The lower half of a brake-fluid reservoir carries the upper half and leads its fluid into a cylinder below. Its datum is on the inlet's vertical axis, 1.5 mm above the inlet's face; there a rubber sleeve 24 mm across and 9 mm deep takes a 14 mm stem. A lug 15 mm wide offers a 5 mm cross pin 24 mm forward and 7 mm down, and a 14 mm flat pad lies 48 mm forward and 11 mm down. The upper half meets it for good, fluid-tight, on a plane 10 mm above the datum that rises forward at 20°; its outline is a neck of 5 mm radius at the axis and 11 mm radius 28 mm along, running into a cup about 46 mm across, centred 44 mm forward. A hand on the cap tries to tip it forward; it sees -40 to 100 °C, with 120 °C peaks, and 50,000 are needed a year.

Fluid, heat and a permanent joint suggest polypropylene for both halves, injection moulded and hot-plate welded. The weld needs one flat face, so the base ends in a sloping plate that also forms the cup's floor. The plate stands 1.2 mm outside the cup's skin for the welding nest to press on, and carries a 0.8 mm rib to melt.

Below the plate, a trough with walls 2.2 mm thick at the weld leads fluid back to the hollow stem. The stem is 11.5 mm long, so it passes right through the rubber sleeve. A 30 mm disc covers the rubber.

Two ears, 4 mm thick at the root and 18 mm apart there, straddle the lug and take the pin. The pin alone would let the reservoir rock, so a 2.5 mm keel reaches down to the pad with an 8 mm toe. The ears' gap opens downward and the stem has draft, so the cores draw straight.

The model, in CadQuery:

```python
"""Reservoir base."""

from math import cos, degrees, hypot, pi, radians, sin, sqrt, tan
import cadquery as cq

INLET_X = 42
INLET_TOP = 25.5
PIN_X = 66
PIN_Z = 20
PIN_D = 5
LUG_R = 5.5
REST_X = 90
REST_TOP = 16
WALL, DRAFT, CORE_DRAFT = 2.2, 1, 0.6
GROMMET_T = 1.5
STEM_D, STEM_L = 14, 11.5
FOOT_D, FOOT_T = 30, 2.5
SADDLE_L, SADDLE_W = 16, 26
SADDLE_T, EAR_EDGE = 4, 7.5
KEEL_TOE = 8
NECK_Z, NECK_ANGLE, NECK_L, NOSE_R, SUMP_R = 10, 20, 28, 5, 11
WELD_LIP, MELT_H, BEAD_ROOM = 1.2, 0.8, 0.4  # no mould here draws a slanting core, so two halves are welded along the neck
TANK_X, TANK_Z, TANK_LEAN = 43, 21, 8
TANK_D, TANK_H, TANK_DRAFT = 49, 44, 2
FOOT_Z = INLET_TOP + GROMMET_T
TANK = cq.Plane(cq.Location((TANK_X, 0, TANK_Z), (0, TANK_LEAN, 0)))
SEAM = cq.Plane(cq.Location((0, 0, NECK_Z), (0, -NECK_ANGLE, 0)))  # the reservoir's hot-plate weld


def slope(angle):
    return tan(radians(angle))


def teardrop(plane, near, far, apart):
    """A circle at the origin and one along X, joined by their tangents."""
    c = (near - far) / apart
    (x0, y0), (x1, y1) = [(x + r * c, r * sqrt(1 - c * c)) for x, r in ((0, near), (apart, far))]
    return (
        cq.Workplane(plane)
        .moveTo(x0, -y0)
        .lineTo(x1, -y1)
        .threePointArc((apart + far, 0), (x1, y1))
        .lineTo(x0, y0)
        .threePointArc((-near, 0), (x0, -y0))
        .close()
    )


def ridged(plane, width, height, draft):
    """A section whose top falls away from the middle by the draft."""
    eave = height - width / 2 * slope(draft)
    return (
        cq.Workplane(plane)
        .polyline([(-width / 2, 0), (width / 2, 0), (width / 2, eave), (0, height), (-width / 2, eave)])
        .close()
    )


def seam_outline(wall):
    """Cup and neck on the seam, that far inside their skin."""
    slant, cone = radians(NECK_ANGLE + TANK_LEAN), slope(TANK_DRAFT)
    rise = -SEAM.toLocalCoords(TANK.origin).z / cos(slant)
    middle = TANK.origin + TANK.zDir * rise
    r = TANK_D / 2 - wall - (TANK_H - rise) * cone
    x = SEAM.toLocalCoords(middle).x + r * cone * tan(slant) / cos(slant)
    long_r = r / cos(slant)

    # The neck's side is a line with this normal, at the nose's radius from the origin
    near, blend = NOSE_R - wall, 3 - wall
    c = (NOSE_R - SUMP_R) / NECK_L
    side = cq.Vector(c, sqrt(1 - c * c), 0)

    def blend_centre(t):
        """The centre of a blend that touches the cup at the ellipse's parameter t, and the cup's normal there."""
        size = hypot(r * cos(t), long_r * sin(t))
        normal = cq.Vector(r * cos(t) / size, long_r * sin(t) / size, 0)
        return cq.Vector(x + long_r * cos(t), r * sin(t), 0) + normal * blend, normal

    # Find the blend that touches the neck's side too
    low, high = pi / 2, pi
    for _ in range(60):
        t = (low + high) / 2
        if blend_centre(t)[0].dot(side) > near + blend:
            low = t
        else:
            high = t
    centre, normal = blend_centre(t)

    nose = side * near
    on_neck = centre - side * blend
    on_blend = centre - (side + normal).normalized() * blend
    on_cup = centre - normal * blend

    def across(p):
        return cq.Vector(p.x, -p.y, 0)

    cup = dict(pnt=cq.Vector(x, 0, 0), dir=cq.Vector(0, 0, 1), xdir=cq.Vector(1, 0, 0))
    edges = [
        cq.Edge.makeLine(across(nose), across(on_neck)),
        cq.Edge.makeThreePointArc(across(on_neck), across(on_blend), across(on_cup)),
        cq.Edge.makeEllipse(long_r, r, angle1=360 - degrees(t), angle2=360, **cup),
        cq.Edge.makeEllipse(long_r, r, angle1=0, angle2=degrees(t), **cup),
        cq.Edge.makeThreePointArc(on_cup, on_blend, on_neck),
        cq.Edge.makeLine(on_neck, nose),
        cq.Edge.makeThreePointArc(nose, cq.Vector(-near, 0, 0), across(nose)),
    ]
    return cq.Wire.assembleEdges(edges).moved(SEAM.location)


def dropped(outline, depth):
    """A wire's area, extruded straight down."""
    return cq.Workplane(obj=cq.Solid.extrudeLinear(outline, [], cq.Vector(0, 0, -depth)))


def weld_flange():
    """A plate below the seam. The welder's nest presses on its rim, and the hot plate melts the rib that it carries."""
    top = cq.Plane(SEAM.toWorldCoords((0, 0, -MELT_H)), (0, 1, 0), SEAM.xDir * -1)
    plate = (
        ridged(top, TANK_D + 2 * WALL, FOOT_T, DRAFT)
        .extrude(2 * TANK_D, both=True)
        .intersect(dropped(seam_outline(-WELD_LIP), 3 * FOOT_T))
    )
    rib = dropped(seam_outline(-BEAD_ROOM / 2), 2 * MELT_H).cut(dropped(seam_outline(WALL - BEAD_ROOM), 2 * MELT_H))
    return plate.union(rib)


def sump_room():
    """The trough under the neck, and the hole from it into the stem."""
    upper = teardrop(SEAM, NOSE_R - WALL, SUMP_R - WALL, NECK_L).val()
    lower = teardrop(
        cq.Plane.XY(origin=(0, 0, FOOT_T)), NOSE_R - WALL - 0.3, SUMP_R - WALL - 0.9, NECK_L * cos(radians(NECK_ANGLE))
    ).val()
    hole = (
        cq.Workplane("XZ")
        .polyline([(0, 0), (NOSE_R - WALL - 0.6, 0), (NOSE_R - WALL - 0.5, FOOT_T), (0, FOOT_T)])
        .close()
        .revolve(360, (0, 0, 0), (0, 1, 0))
    )
    return cq.Workplane(obj=cq.Solid.makeLoft([upper, lower])).union(hole)


def saddle_gap(depth=40):
    """The room between the saddle's ears, which opens downward."""
    return (
        cq.Workplane(cq.Plane((PIN_X - INLET_X, 0, 0), (1, 0, 0), (0, 0, -1)))
        .rect(SADDLE_L + 12, SADDLE_W - 2 * SADDLE_T)
        .extrude(depth, taper=-DRAFT)
    )


pin, stem, half = (PIN_X - INLET_X, PIN_Z - FOOT_Z), STEM_D / 2, SADDLE_W / 2
eye = PIN_D / 2 + half * slope(CORE_DRAFT)

# The trough under the neck carries the cup's slanting floor
roof = NECK_Z - (MELT_H + 1) / cos(radians(NECK_ANGLE))
room_below = (
    cq.Workplane("XZ")
    .polyline([(x, 0) for x in (-2 * NOSE_R, TANK_X)] + [(x, roof + x * slope(NECK_ANGLE)) for x in (TANK_X, -2 * NOSE_R)])
    .close()
    .extrude(TANK_D, both=True)
)
base = dropped(teardrop(SEAM, NOSE_R, SUMP_R, NECK_L).val(), TANK_H).intersect(room_below).union(weld_flange())

# A keel rests on the body's pad ahead of the pin, so that the cup can't tip and lift its foot off the grommet
sole, toe, trough = REST_TOP - FOOT_Z, REST_X - INLET_X + KEEL_TOE / 2, (NECK_L + SUMP_R - 1) * cos(radians(NECK_ANGLE))
floor = [(x, NECK_Z - MELT_H - 1 + x * slope(NECK_ANGLE)) for x in (toe + KEEL_TOE, trough)]
keel = (
    cq.Workplane("XZ")
    .polyline([(trough, 0), (toe - KEEL_TOE, sole), (toe, sole), *floor])
    .close()
    .extrude(FOOT_T / 2, both=True)
)
base = base.union(keel)

# A disc covers the grommet; the saddle's ears straddle the body's lug
foot = (
    cq.Workplane("XY")
    .circle(FOOT_D / 2)
    .extrude(FOOT_T + 1)
    .union(cq.Workplane("XY", origin=(pin[0], 0, 0)).rect(SADDLE_L, SADDLE_W).extrude(FOOT_T + 1))
    .intersect(ridged("YZ", FOOT_D + 2, FOOT_T, DRAFT).extrude(TANK_X, both=True))
)
ear_h = 1 + EAR_EDGE - pin[1]
ear = cq.Sketch().rect(SADDLE_L, ear_h).vertices("<Y").fillet(LUG_R + 1)
ears = (
    cq.Workplane("XZ", origin=(pin[0], 0, 1 - ear_h / 2))
    .placeSketch(ear)
    .extrude(half, both=True, taper=CORE_DRAFT)
)
pin_hole = (
    cq.Workplane("XY", origin=(pin[0], 0, pin[1]))
    .polyline([(0, -half), (eye, -half), (PIN_D / 2, 0), (eye, half), (0, half)])
    .close()
    .revolve(360, (0, 0, 0), (0, 1, 0))
)
base = base.union(foot).union(ears).cut(pin_hole).cut(saddle_gap()).cut(sump_room())

# The stem plugs into the grommet
plug = (
    cq.Workplane("XZ")
    .polyline([(stem - WALL, 0), (stem, 0), (stem - STEM_L * slope(CORE_DRAFT), 1.5 - STEM_L), (stem - 0.8, -STEM_L),
               (stem - WALL + STEM_L * slope(DRAFT), -STEM_L)])
    .close()
    .revolve(360, (0, 0, 0), (0, 1, 0))
)

result = base.union(plug)
```
